- Covers the hip of a toy dog's right hind leg. The screw that holds the leg on the dog passes through it, and must be reachable from outside.
- Datum: the hip axis, at the end face of the leg's hub; x to the tail, y up, z outward.
- The hub takes a 2.6 mm tapping screw on the axis. The inner leg shell covers its end with a floor whose outer face is at z = 2.
- The joint with the inner shell is at z = 5.3 on the axis and slopes inward by 0.06 going up. Locating holes of 2 mm are at (-9, -8) and (9, -9).
- The leg is 33 mm wide at the axis and ends 17 mm above it.
- The shank cover begins 13 mm below the axis, where the leg is 38 mm wide. Its edge falls by 3° toward the tail.
- A child's pull on the leg may put 90 N on the screw's head.
- Room: to z = 25. 100,000 a year.

The screw has to clamp the leg's inner shell to the hub, not squeeze a hollow cap. So a tube runs from the cap's outside down to z = 2 and stands on the inner shell's floor. The screw's head lies sunk in it on a 1.6 mm seat. Under 90 N the head tends to shear through about 25 mm² of that seat, which is 3.6 MPa.

The cap is moulded in ABS with 2 mm walls and drawn outward. The tube is 8 mm across at its end, with a 5.4 mm recess for the head and a 2.8 mm hole below. The recess opens in a cone at the surface, which leads screw and driver in.

One screw would let the cap turn. Two pins, 18 mm apart, enter the inner shell's holes and stop that, and they keep the edges flush. The lower edge is a plain cut against the shank cover. With the cap off, the rest of the leg stays together.

CAD program (CadQuery, mm):

```python
"""Right hip cap.

x and y are the whole dog's: the hip axis is at (75, 67). The cap is built with z outward and mirrored at the end,
so in the result outward is -z, and the end face of the leg's hub is at z = 7.5.
"""

import math
import cadquery as cq

WALL = 2.0
DRAFT = 0.6
FAR = 60
SLOPE = math.tan(math.radians(DRAFT))
CLEAR, RECESS = 2.8, 5.4
SEAT = 1.6
PIN = 2.0
PIN_POST = 3.9
HIP = (75, 67)
LOBE = (73.5, 30)
LENGTH, HEIGHT, WIDTH, TILT = (22.5, 54), 23.5, 15.5, 88
FULL = (2.3, 4.3, 2.45)
TAPER = (-0.32, -0.1)
SEAM = 55.5
SPLAY = 0.06
PINS = ((66, 59), (84, 58))
CAP_SEAM = (73, 54, 87)
HUB_END = 48
CROWN = 0.01  # size of the small flat that closes the skin's top, as a share of the lobe; it lies below the cap


def polar(radius, angle, about=(0, 0)):
    return about[0] + radius * math.cos(math.radians(angle)), about[1] + radius * math.sin(math.radians(angle))


def post(at, d, tip, root):
    """A boss or a cored hole along z: d across at its tip, with draft toward its root."""
    return cq.Solid.makeCone(d / 2, d / 2 + (root - tip) * SLOPE, root - tip, cq.Vector(*at, tip))


def gauge(x, y, z):
    """Under 1 inside the lobe, over 1 outside."""
    c, s = polar(1, TILT)
    dx, dy = x - LOBE[0], y - LOBE[1]
    u, v = dx * c + dy * s, (dy * c - dx * s) / HEIGHT
    run, along, across = 2 * u / sum(LENGTH), FULL[u > 0], FULL[2]
    w = z / WIDTH / math.exp(TAPER[1] * run)
    girth = (abs(v / math.exp(TAPER[0] * run)) ** across + abs(w) ** across) ** (1 / across)
    return max(0.01, (abs(u / LENGTH[u > 0]) ** along + girth ** along) ** (1 / along))


def on_skin(origin, way, blend=60):
    """Where a ray from inside meets the lobe, and the normal there."""
    def level(p):
        return gauge(p.x, p.y, p.z) ** -blend

    way, near, far = way.normalized(), 0, 2 * FAR
    while far - near > 1e-5:
        t = (near + far) / 2
        at = origin + way * t
        near, far = (t, far) if level(at) > 1 else (near, t)
    steps = [cq.Vector(0.1, 0, 0), cq.Vector(0, 0.1, 0), cq.Vector(0, 0, 0.1)]
    return at, cq.Vector(*(level(at - step) - level(at + step) for step in steps)).normalized()


def contour(rise, inset=0.0):
    """A ring round the lobe, inset under its surface: its outline at a rise of 0, its top at 90.
    SPLAY slopes the outline's plane."""
    middle = cq.Vector(*polar((LENGTH[1] - LENGTH[0]) / 2, TILT, LOBE), 0)
    x_dir, y_dir, z_dir = cq.Vector(*polar(1, TILT), 0), cq.Vector(*polar(1, TILT + 90), 0), cq.Vector(0, 0, 1)
    axes = [on_skin(middle, way)[0] - middle for way in (x_dir, y_dir, z_dir)]
    spokes, (flat, up) = 48, polar(1, rise)

    def point(turn):
        c, s = polar(flat, turn)
        at, normal = on_skin(middle, axes[0] * c + axes[1] * s + axes[2] * up)
        at = at - (normal if rise else cq.Vector(normal.x, normal.y, 0)) * inset
        if rise:
            at = at - cq.Vector(normal.x, normal.y, 0) * (abs(at.z) * SLOPE)  # draft from the seam
        return at - cq.Vector(0, 0, SPLAY * (at - cq.Vector(*LOBE, 0)).dot(x_dir))

    turns = [360 * i / spokes for i in range(spokes)]
    if rise == 90:
        top = point(0)
        u = (axes[0] - z_dir * (SPLAY * axes[0].Length)) * CROWN
        v = axes[1] * CROWN
        points = [top + u * c + v * s for c, s in (polar(1, turn) for turn in turns)]
    else:
        points = [point(turn) for turn in turns]
    return cq.Wire.assembleEdges([cq.Edge.makeSpline(points, periodic=True, parameters=list(range(spokes + 1)))])


def skin(inset=0.0):
    """The half of the lobe over its outline, lofted ring by ring."""
    rings = 24
    return cq.Workplane(obj=cq.Solid.makeLoft([contour(90 * k / rings, inset) for k in range(rings + 1)]))


def seam_z(at):
    """How far the sloping seam lies out at that place."""
    along = polar(1, TILT)
    return -SPLAY * ((at[0] - LOBE[0]) * along[0] + (at[1] - LOBE[1]) * along[1])


hub_z = HUB_END + WALL - SEAM
mouth = on_skin(cq.Vector(*HIP, 0), cq.Vector(0, 0, 1))[0].z + seam_z(HIP)

# The hollow leaves the hub screw's tube and the pins' posts standing
hollow = skin(WALL).cut(cq.Workplane(obj=post(HIP, RECESS + 2.6, hub_z, FAR)))
for at in PINS:
    hollow = hollow.cut(cq.Workplane(obj=post(at, PIN_POST, seam_z(at) + 0.15, FAR)))

cap = skin().cut(hollow)

# The tube in which the screw's head lies sunk
cap = cap.union(cq.Workplane(obj=post(HIP, RECESS + 2.6, hub_z, 3)))

# Locating pins with pointed tips
d, lead = PIN - 0.05, 0.4
for at in PINS:
    tip = seam_z(at) - 3
    point = cq.Solid.makeCone(d / 2 - 0.75 * lead, d / 2, lead, cq.Vector(*at, tip))
    pin = cq.Workplane(obj=post(at, d, tip + lead, seam_z(at) + 1)).union(cq.Workplane(obj=point))
    cap = cap.union(pin)

# The hub screw goes in from outside
cap = (
    cap.cut(cq.Workplane(obj=post(HIP, RECESS, hub_z + SEAT, FAR)))
    .cut(cq.Workplane("XY", origin=(*HIP, hub_z - 1)).circle(CLEAR / 2).extrude(1 + SEAT))
    .cut(cq.Workplane(obj=cq.Solid.makeCone(RECESS / 2, RECESS / 2 + 1.6, 6, cq.Vector(*HIP, mouth - 3))))
)

# All that lies under the cap's seam, with draft
below = (
    cq.Workplane("XY")
    .box(2 * FAR, 2 * FAR, 2 * FAR)
    .translate((0, -FAR, 0))
    .rotate((0, 0, 0), (1, 0, 0), -DRAFT)
    .rotate((0, 0, 0), (0, 0, 1), CAP_SEAM[2] - 90)
    .translate((CAP_SEAM[0], CAP_SEAM[1], 0))
)

result = cap.cut(below).mirror("XY")
```
